Two joints of a robot arm have a dry friction clutch that slips at 36 N m. Each needs a pressure plate, so 160 a year.

The plate sits on a steel hub, 25 mm across with two flats 20 mm apart. It must slide along the hub but turn with it. On one side it presses on a sintered friction lining, 44 mm outside and 25.5 inside. On the other, a disc spring of 44 mm outside diameter pushes on the plate's outer edge with 3.7 kN.

Half of the slipping torque, 18 N m, goes through the plate into the hub's flats. The plate has to stay flat and must not wear before the lining does. The arm's weight matters, so don't make it thicker than it needs to be.

This is a flat ring, 44 mm across to cover the lining, with a hole that copies the hub. The hole is 25.4 mm across and 20.3 over its flats, so the plate slides freely as the lining wears.

The flats set the thickness. The 18 N m bears on opposite halves of two flats 15 mm long, at a lever of about 5 mm each, which makes 1.8 kN a side. On 7.5 x 2 mm that is 120 MPa on average, and more at the corners. Hardened spring steel takes this at 2 mm.

The lining backs the plate right out to the edge where the spring pushes, so it isn't bent. Hardened strip is bought flat and cut by laser, which avoids quenching a thin ring that would warp. At 160 a year a stamping tool would not pay.

The part in CadQuery (millimetres):

```python
"""Small clutch plate."""

import cadquery as cq

CLUTCH = {  # by journal: outside diameter, width over the flats, and the thicknesses of link, plate, spring and nut
    45: dict(d=66, flats=38, web=10, plate=3, spring=4, nut=10), 25: dict(d=44, flats=20, web=6, plate=2, spring=2.5, nut=7)}


def with_flats(d, flats, thickness):
    """A round bar of diameter d with two flats, square to Y."""
    return (
        cq.Workplane("XY")
        .circle(d / 2)
        .extrude(thickness)
        .intersect(cq.Workplane("XY").box(2 * d, flats, thickness, centered=(True, True, False)))
    )


journal = 25

c = CLUTCH[journal]
plate = (
    cq.Workplane("XY")
    .circle(c["d"] / 2)
    .extrude(c["plate"])
    .cut(with_flats(journal + 0.4, c["flats"] + 0.3, c["plate"]))
)

result = plate
```
